Design the base on which a robot thumb swings. Datum: swing axis = z, heights from the wrist face, y to the hand's back.

- Bearing 15 × 24 × 7, underside at z 37.5, pressed down with 682 N.
- Swing wheel at z 49.5, radius 10; its worm lies along x at y 13.3. The worm's 12 mm gearmotor enters from +x, its face at x 12.1, and must be held fast.
- Two cords, 303 and 379 N, arrive at z 30, from 12.7° off +x toward +y. They turn up along the axis over two sheaves, 9 mm across, 2.8 thick, cord radius 3.6, on a 3 mm pin.
- A 4 mm tooth on the thumb, reaching radius 13.5 with its underside at z 55.6, must be stopped 59° to each side of +y.
- Mounting plate at y 31, the floor of a slot 1.4 mm deep that runs along x from z 43.95 to 55.35 and sets the base in its place; M3 screws from behind.
- Another 12 mm motor passes along x at y 23.3, z 37.5.

Dry rooms; 200 a year.

Bearing, worm and sheaves must keep their places under load, so one block of 7075-T6 is milled to hold them all.

The cords pull the thumb down, so the bearing's outer ring stands on a ledge 1.1 mm wide. The tower round it has a wall of 1.3 mm.

Two cheeks, each 5.1 mm thick, hang below with the sheaves in a 5.8 mm slot. Turning both cords through a right angle loads the pin with 1.414 × 682 = 964 N, or 964 / (2 × 5.1 × 3) = 32 MPa in the cheeks. A 2 mm pin close to the sheaves keeps slack cords in their grooves. The window in the floor above the sheaves runs from 3.2 mm behind the swing axis to 10.4 mm in front of it, measured along the cords, so that the sheaves' rims pass only its straight sides. If it ran from 2.5 to 9.5 mm, its rounded corners on the side where the cords arrive would cut 0.06 mm into the rims, which would rub. The bearing's ledge begins 10.9 mm from the axis and stays whole.

The motor's bore is slit from below and closed by an M2 screw. A 1 mm saw cut parts that jaw from the tower. Without it, the screw would also squeeze the bearing's seat.

Two bosses rise to z 56.9 and overlap the tooth by 1.3 mm. Over the other motor the underside lifts to z 44, which clears its top by 0.5 mm. Two M3 threads, 7.5 mm deep, take the mounting screws.

The part in build123d (millimetres):

```python
"""Thumb seat. Stands about the swing axis; holds the carrier's bearing, its stops, the cords' sheaves and the swing drive."""

import math
from collections import namedtuple
from build123d import *

SWING_X, SWING_Y, THUMB_Z = -18, -16, 67.5  # the thumb's upright axis, and the height of its root pin
THUMB_RANGE = dict(swing=(10, 128), root=(0, 75), middle=(0, 85))
GAP = 0.3  # room past the end of the worm's thread, and of its journal
CORNER, HOLLOW = 1.7, 2.5  # inside corners of milled pockets, and of outlines
PIN_D, SMALL_PIN_D = 3, 2  # hardened dowels
GLUE_GAP = 0.03
PIN_FIT = 0.02
PIN_SIZES = {PIN_D: PIN_D, SMALL_PIN_D: SMALL_PIN_D + PIN_FIT}  # the small dowels are bought oversize, and take the smallest reamer
PIN_HOLE, SMALL_PIN_HOLE = (size - PIN_FIT for size in PIN_SIZES.values())
LUG = 2
BUSH_SEATS = {PIN_D: 4.2, SMALL_PIN_D: 3}  # bores for bronze bushes, by the pin that runs in them; the larger holds the one at the worm's far end, which is LUG long
KEEPER_GAP = 0.25
MODULE = 0.7
WORM_D = 8.4  # pitch diameter; one start, right hand
SWING_TEETH = 26
SWING_CENTRES = (MODULE * SWING_TEETH + WORM_D) / 2
DRUM_R = 3.25
WORM_THREAD = (-4.6, 4.4)
WORM_HUB = -8.6
WORM_ROOM_D = 10.2
THRUST_BEARING = (3, 8, 3.5)  # F3-8M, 590 N static: one at each end that a worm is pushed toward, where a bush alone takes its side load
MOTOR_D = 12
COLLAR_END = -18
SLIT = 3.6
WHEEL_Y = -3.9
BLOCK_W = 16
BLOCK_BACK = 15
THUMB_THREAD = 7.5
TWIN_X = 21


class Thrust(namedtuple("Thrust", "inner outer")):
    """Whether a worm has a thrust bearing against the gearhead's case, and one at its far end."""

    face = property(lambda t: WORM_HUB - (THRUST_BEARING[2] if t.inner else GAP))
    bush = property(lambda t: WORM_THREAD[1] + (THRUST_BEARING[2] if t.outer else GAP))


SWING_THRUST = Thrust(True, True)
SWING_Z = 49.5  # the swing wheel's middle
SWING_BEARING = (15, 24, 7)
SWING_BEARING_Z = 37.5
TOWER_R, TOWER_RELIEF = 13.3, (21.8, 37.1)
SEAT_FOOT, SEAT_TOP, SEAT_END, SEAT_FRONT, COLLAR_TOP, COLLAR_FRONT = 35.1, 55.3, 20.5, 1.5, 56.9, 10.8
SEAT_STEPS = ((17, 42.4), (19.3, 44))  # from these y on, its underside rises to these z, round the thumb's upper tendon motor
SEAT_SLIT, SEAT_CUT = (11.5, 10, 45.5), (13.5, 1, 15.5)
SEAT_SCREWS, SEAT_CLAMP, SEAT_CLAMP_SUNK = (-8, 12.5), (17.5, 40.5), 3.4
TOOTH_W = 4
STOP_ENDS = (9, 20)
SHEAVE_R = 3.6
SHEAVE_Z = 33.5
SHEAVE_T = 2.8
SHEAVE_RIM = 0.9
SHEAVE_PLAY = 0.1
HANGER, HANGER_FOOT, HANGER_WINDOW = (-3.5, 11, 8), 27.4, (-3.2, 10.4)  # its cheeks from and to along the cords, and half width; the window over the sheaves from and to, with its corners clear of their rims
M2, M3, M5 = (namedtuple("Screw", "d clear bore deep sink")(*s) for s in ((2, 2.4, 4.2, 2.2, 4.5), (3, 3.4, 6, 3.2, 6.8), (5, 5.5, 9, 3.7, 11.3)))


def polar(r, degrees):
    return r * math.cos(math.radians(degrees)), r * math.sin(math.radians(degrees))


def side(x):
    """The y-z plane at x; it extrudes toward +x."""
    return Plane.YZ.offset(x)


def front(y):
    """The x-z plane at y; it extrudes toward the palm."""
    return Plane.XZ.offset(-y)


def span(plane, u0, u1, v0, v1, r=0):
    """A rectangle from corner to corner."""
    with BuildSketch(plane) as sketch:
        with Locations(((u0 + u1) / 2, (v0 + v1) / 2)):
            Rectangle(abs(u1 - u0), abs(v1 - v0))
        if r:
            fillet(sketch.vertices(), r)
    return sketch.sketch


def discs(plane, spots, d):
    with BuildSketch(plane) as sketch:
        with Locations(*spots):
            Circle(d / 2)
    return sketch.sketch


def shape(plane, corners, r=0):
    """A polygon, with all its corners rounded by r."""
    turning = sum(a[0] * b[1] - a[1] * b[0] for a, b in zip(corners, [*corners[1:], corners[0]]))
    with BuildSketch(plane) as sketch:
        Polygon(*corners[::1 if turning > 0 else -1], align=None)
        if r:
            fillet(sketch.vertices(), r)
    return sketch.sketch


def at_corners(sketch, *spots):
    return [v for v in sketch.vertices() if any(math.dist((v.X, v.Y), s) < 0.01 for s in spots)]


def turned(profile):
    """A solid of revolution about z, from its (r, z) corners."""
    with BuildPart() as part:
        revolve(shape(Plane.XZ, profile), Axis.Z)
    return part.part


WORM_ROOM_END, THRUST_SEAT_D, BUSH_RELIEF = WORM_THREAD[1] + GAP, THRUST_BEARING[1] + 0.1, (0.2, 0.7)  # past the bush its seat is reamed and drilled so far


def worm_steps(thrust):
    """Diameter and end of the motor's seat, the worm's room, the thrust bearing's seat, and the bush's seat with its relief."""
    seat, end = BUSH_SEATS[PIN_D], thrust.bush + LUG
    return [(MOTOR_D, thrust.face), (WORM_ROOM_D, WORM_ROOM_END), *[(THRUST_SEAT_D, thrust.bush)] * thrust.outer, (seat, end + BUSH_RELIEF[0] + GAP * thrust.outer), (seat - 0.2, end + BUSH_RELIEF[1] + GAP * thrust.outer)]


def worm_room(thrust, mouth=COLLAR_END):
    steps = worm_steps(thrust)
    starts = [mouth, *(z for _, z in steps)]
    return turned([(0, mouth), *((d / 2, z) for (d, z1), z0 in zip(steps, starts) for z in (z0, z1)), (0, starts[-1])])


SWING_WORM_AT = Location(Plane((0, SWING_CENTRES, SWING_Z), x_dir=(0, 0, 1), z_dir=(-1, 0, 0)))  # in the seat
TOWER_TOP, TOWER_BORE, SEAT_BACK, SEAT_FROM = SWING_BEARING_Z + SWING_BEARING[2], SWING_BEARING[1] + GLUE_GAP, BLOCK_BACK - SWING_Y, -TOWER_R
TO_DRUMS = (TWIN_X - SWING_X, WHEEL_Y - SWING_Y)
HANGER_ANGLE = round(math.degrees(math.atan2(*TO_DRUMS[::-1]) - math.asin(DRUM_R / math.hypot(*TO_DRUMS))), 1)
HANGER_AT = Rot(0, 0, HANGER_ANGLE)  # in the seat; its x points along the cords
HANGER_SLOTS = ((SEAT_FOOT, (HANGER[0] - HOLLOW - 1, HANGER[1] + HOLLOW + 1)), (SWING_BEARING_Z, HANGER_WINDOW))  # between the cheeks, and on through the floor
SHEAVE_AT = (SHEAVE_R, SHEAVE_Z)
KEEPER_PIN_AT = tuple(u + v for u, v in zip(SHEAVE_AT, polar(SHEAVE_R + SHEAVE_RIM + KEEPER_GAP + SMALL_PIN_D / 2, 225)))
TOOTH_ANGLE = 90 - sum(THUMB_RANGE["swing"]) / 2  # from straight behind the thumb; at mid swing the tooth stands over the worm


def stop_face(x):
    """On the face that the tooth meets at the end of its swing toward x."""
    angle = math.radians(THUMB_RANGE["swing"][0] + TOOTH_ANGLE)
    return x, (abs(x) * math.sin(angle) - TOOTH_W / 2) / math.cos(angle)


far, (ear, _), collar = 2 * BLOCK_W, SEAT_STEPS[0], -SWING_THRUST.face - 1.1
with BuildPart() as seat:
    with BuildSketch(Plane.XY.offset(SEAT_FOOT)) as plan:
        add(span(Plane.XY, SEAT_FROM, SEAT_END, SEAT_FRONT, SEAT_BACK))
        Circle(TOWER_R)
        fillet([v for v in plan.vertices() if abs(v.Y - SEAT_FRONT) < 0.01 and 0 < v.X < TOWER_R], HOLLOW)
        add(span(Plane.XY, SEAT_FROM, 0, 0, SEAT_FRONT))
    extrude(amount=SEAT_TOP - SEAT_FOOT)
    with BuildSketch(Plane.XY.offset(SEAT_TOP)) as bosses:  # the stops, and the motor's collar
        inner, hollow = STOP_ENDS[0], stop_face(STOP_ENDS[1])
        Polygon((inner, SEAT_FRONT), (SEAT_END, SEAT_FRONT), (SEAT_END, ear + 2), (collar, ear + 2), (collar, COLLAR_FRONT), hollow, stop_face(inner), align=None)
        fillet(at_corners(bosses, hollow), HOLLOW)
        Polygon((SEAT_FROM, SEAT_FRONT), (-inner, SEAT_FRONT), stop_face(-inner), stop_face(SEAT_FROM), align=None)
    extrude(amount=COLLAR_TOP - SEAT_TOP)
    for y, z in SEAT_STEPS:
        extrude(span(Plane.XY.offset(z), -far, far, y, far), amount=-far, mode=Mode.SUBTRACT)
    extrude(span(Plane.XY.offset(TOWER_TOP), -far, far, -far, SEAT_FRONT), amount=far, mode=Mode.SUBTRACT)
    extrude(HANGER_AT * span(Plane.XY.offset(HANGER_FOOT), *HANGER[:2], -HANGER[2], HANGER[2], 1), amount=SEAT_FOOT - HANGER_FOOT)
    half = SHEAVE_T + SHEAVE_PLAY
    for z, ends in HANGER_SLOTS:
        extrude(HANGER_AT * span(Plane.XY.offset(z), *ends, -half, half, HOLLOW), amount=-far, mode=Mode.SUBTRACT)
    for centre, d in ((SHEAVE_AT, PIN_HOLE), (KEEPER_PIN_AT, SMALL_PIN_HOLE)):
        extrude(HANGER_AT * discs(front(0), [centre], d), amount=HANGER[2], both=True, mode=Mode.SUBTRACT)
    for d, z in ((TOWER_BORE, SWING_BEARING_Z), TOWER_RELIEF):
        extrude(discs(Plane.XY.offset(z), [(0, 0)], d), amount=far, mode=Mode.SUBTRACT)
    add(SWING_WORM_AT * worm_room(SWING_THRUST, -SEAT_END), mode=Mode.SUBTRACT)
    x, y, z = SEAT_SLIT
    extrude(span(Plane.XY.offset(z), x, far, y, y + SLIT, CORNER), amount=-far, mode=Mode.SUBTRACT)
    extrude(span(side(SEAT_CUT[0]), -far, SEAT_CUT[2], HANGER_FOOT, THUMB_Z), amount=SEAT_CUT[1], mode=Mode.SUBTRACT)
    for start, d, length in ((y, M2.clear, y), (y, M2.d, y - ear), (SEAT_FRONT + SEAT_CLAMP_SUNK, M2.bore, y)):
        extrude(discs(front(start), [SEAT_CLAMP], d), amount=length, mode=Mode.SUBTRACT)
    extrude(discs(front(SEAT_BACK), [(x, SWING_Z) for x in SEAT_SCREWS], M3.d), amount=THUMB_THREAD, mode=Mode.SUBTRACT)

result = seat.part
```
